Inside the elbow of a desktop robot arm, a servo that rolls the forearm has to be held with its shaft in line with a bearing in the housing's front wall. The housing's side walls are 32 mm apart, centred on the roll axis, and each carries a block whose M2 screws come forward 13.5 mm out from the axis, 5.5 mm below it and 6.5 mm above; the screws have 0.25 mm of play all round in the blocks for setting. The servo comes in from behind, its 40.5 × 20 mm case upright with the shaft 10.1 mm from the lower end and M3 holes on 49 × 10 mm, and it stalls at 1.08 N m. Down the middle of each lug's front face runs a rib 1.4 mm wide and 1.2 mm high, which ends 24.8 mm from the middle of the case. Make 1,000 a year, for dry rooms.

The servo must be set to the bearing, or the two would strain each other's shafts. A flat plate that can slide on its seats before it is tightened does this, so it is cut by laser from 2 mm 5052-H32 with no folds.

It is 31 mm wide in a 32 mm housing, which leaves 0.5 mm a side, twice the screws' play. The window is 41 × 20.5 mm, a quarter of a millimetre clear of the case all round, and the servo's lugs lie on the rear face. The plate runs on above the window to reach the upper pair of lug screws.

The plate itself is tapped: four M3 for the servo and four M2 for the blocks. At stall each M2 screw takes about 1.08 / (4 × 0.0148) = 18 N. Two short slots lie near the top edge.

CAD program (CadQuery, mm):

```python
"""Roll bracket: x lies across the housing, y goes up from the elbow's axis, and z goes backward from the plate's front face."""

import cadquery as cq

T = 2
ROLL_HEIGHT = 17.5  # of the roll axis above the elbow
SERVO_L, SERVO_W, SERVO_SHAFT = 40.5, 20, 10.1
SERVO_MID = SERVO_L / 2 - SERVO_SHAFT
LUG_SPAN = 53.6
LUG_HOLES = [(SERVO_MID + x, y) for x in (-24.5, 24.5) for y in (-5, 5)]
WINDOW_L, WINDOW_W, WINDOW_R = SERVO_L + 0.5, SERVO_W + 0.5, 1
HOUSING_HALF = 18
BRACKET_HALF = HOUSING_HALF - T - 0.5
BLOCK_W = 5
BLOCK_LOW = 3.5
BLOCK_SCREWS = [12, 24]
BLOCK_Y = HOUSING_HALF - T - BLOCK_W / 2


def servo_cutout(plane):
    """Window and four tapped M3 holes (49 x 10) for a standard servo, about its shaft."""
    window = (
        cq.Workplane(plane)
        .center(SERVO_MID, 0)
        .rect(WINDOW_L, WINDOW_W)
        .extrude(T)
        .edges("|Z")
        .fillet(WINDOW_R)
    )
    ribs = cq.Workplane(plane).center(SERVO_MID, 0).slot2D(LUG_SPAN - 2, 2).extrude(T)
    lugs = cq.Workplane(plane).pushPoints(LUG_HOLES).circle(3 / 2).extrude(T)
    return window.union(ribs).union(lugs)


def make_roll_bracket():
    edge = [(9, -1.5), (BRACKET_HALF, BLOCK_LOW), (BRACKET_HALF, 57), (10, 63)]
    shaft = cq.Plane(origin=(0, ROLL_HEIGHT, 0), xDir=(0, 1, 0), normal=(0, 0, 1))
    bracket = (
        cq.Workplane("XY")
        .polyline(edge + [(-y, z) for y, z in reversed(edge)])
        .close()
        .extrude(T)
        .edges("|Z and (not <Y)")
        .fillet(2)
        .edges("|Z and <Y")
        .fillet(1.5)
    )
    slots = (
        cq.Workplane("XY")
        .pushPoints([(side * 9, 57.5) for side in (-1, 1)])
        .slot2D(4 + 2.5, 2.5, 90)
        .extrude(T)
    )
    screws = (
        cq.Workplane("XY")
        .pushPoints([(side * BLOCK_Y, z) for side in (-1, 1) for z in BLOCK_SCREWS])
        .circle(2 / 2)
        .extrude(T)
    )
    return bracket.cut(servo_cutout(shaft)).cut(slots).cut(screws)


result = make_roll_bracket()
```
